- Joins the long lower handle of a pressure cooker to its pot. Heights are from the hob, radii from the pot's axis.
- Pot: upright round wall, 101.2 mm outside radius, 1.2 mm stainless 304. It holds pressure, so it must not be pierced.
- Handle: a socket keys over the bracket. Its floor is a flat 113 mm from the axis, 23.7 wide × 24.7 high, centred at height 106; it opens toward the pot with 1° of draft.
- Outside the socket, the handle's end leaves 2.6 mm free along the wall, over about 46 mm of width.
- One M5 screw, radial, at height 102. Its tip reaches 105 mm from the axis. Its nut is a DIN 929 weld nut with a 7 mm pilot.
- Load: 45 N upward on the handle, 220 mm from the axis.
- Hot, wet, out of sight. 200,000 a year.

The wall can't be pierced, so the bracket is welded on. It is 304, like the pot, and 2 mm thick, so its feet fit the 2.6 mm gap under the handle's end.

A hat section suits the job. Its top, 23 × 24 mm, fills the socket and stops the handle from twisting on its single screw. Standing 113 mm from the axis, it leaves room behind for the weld nut, and 3.8 mm between screw tip and pot.

The feet touch the wall as tangents, 9° to each side. Each has two projection welds, 14 mm apart in height. The handle's moment is 45 × (220 − 101) = 5.4 N·m, so each lower weld is pulled with about 5,400 / 14 / 2 = 190 N.

At 200,000 a year it comes from a progressive die, with 2 mm inside bends. The 7.1 mm hole locates the nut's pilot.

The model, in FreeCAD:

```python
"""Pot bracket."""

import FreeCAD as App
import Part
from FreeCAD import Vector
from math import cos, radians, sin, tan

WALL = 1.2
MOUTH_R = 100
POT_R = MOUTH_R + WALL
BRACKET_T, BEND_R = 2, 2
PIP_D = 2.5
HAT_PIP_PITCH = 14
HAT_Y, HAT_W, HAT_H, HAT_Z, HAT_FOOT_AT, HAT_FOOT_L = 113, 23, 24, 106, 9, 6.5  # pot bracket
POT_SCREW_Z = 102
PILOT_D = 7


def mirrored(*half):
    """The corners of a symmetric outline, from its right half."""
    return [*half, *[(-x, y) for x, y in reversed(half)]]


def polar(radius, angle, z=0):
    return Vector(-radius * sin(radians(angle)), radius * cos(radians(angle)), z)


def hat_side(x, y, radius):
    """The toe, knee and top corner of one face of the sheet, whose foot lies at radius."""
    toe = polar(radius, -HAT_FOOT_AT) - polar(HAT_FOOT_L, 90 - HAT_FOOT_AT)
    knee_y = (radius - x * sin(radians(HAT_FOOT_AT))) / cos(radians(HAT_FOOT_AT))
    return [(toe.x, toe.y), (x, knee_y), (x, y)]


def bend(before, corner, after, radius):
    """The start, middle and end of the arc that rounds a corner."""
    back = (before - corner).normalize()
    ahead = (after - corner).normalize()
    half = back.getAngle(ahead) / 2
    reach = radius / tan(half)
    middle = corner + (back + ahead).normalize() * (radius / sin(half) - radius)
    return corner + back * reach, middle, corner + ahead * reach


HAT_X = HAT_W / 2 - BRACKET_T
inner = hat_side(HAT_X, HAT_Y - BRACKET_T, POT_R)
outer = hat_side(HAT_W / 2, HAT_Y, POT_R + BRACKET_T)

outline = [
    Vector(x, y, HAT_Z - HAT_H / 2)
    for x, y in [*mirrored(*inner), *reversed(mirrored(*outer))]
]
inner_radii = [0, BEND_R + BRACKET_T, BEND_R]
outer_radii = [0, BEND_R, BEND_R + BRACKET_T]
radii = [*inner_radii, *reversed(inner_radii), *outer_radii, *reversed(outer_radii)]

edges = []
last = outline[0]
for before, corner, after, radius in zip(
    outline, outline[1:], [*outline[2:], outline[0]], radii[1:]
):
    if radius:
        start, middle, end = bend(before, corner, after, radius)
        edges.append(Part.LineSegment(last, start).toShape())
        edges.append(Part.Arc(start, middle, end).toShape())
        last = end
    else:
        edges.append(Part.LineSegment(last, corner).toShape())
        last = corner
edges.append(Part.LineSegment(last, outline[0]).toShape())
bracket = Part.Face(Part.Wire(edges)).extrude(Vector(0, 0, HAT_H))

bracket = bracket.cut(
    Part.makeCylinder(
        PILOT_D / 2 + 0.05, BRACKET_T, Vector(0, HAT_Y, POT_SCREW_Z), Vector(0, -1, 0)
    )
)
for side in (-1, 1):  # dents that the projection welds leave
    angle = side * HAT_FOOT_AT
    along = polar(side * (HAT_FOOT_L - 4), angle + 90)
    for v in (-1, 1):
        centre = polar(POT_R + BRACKET_T, angle, HAT_Z + v * HAT_PIP_PITCH / 2) + along
        bracket = bracket.cut(Part.makeCylinder(PIP_D / 2, 0.15, centre, polar(-1, angle)))

result = bracket
Part.show(result)
```
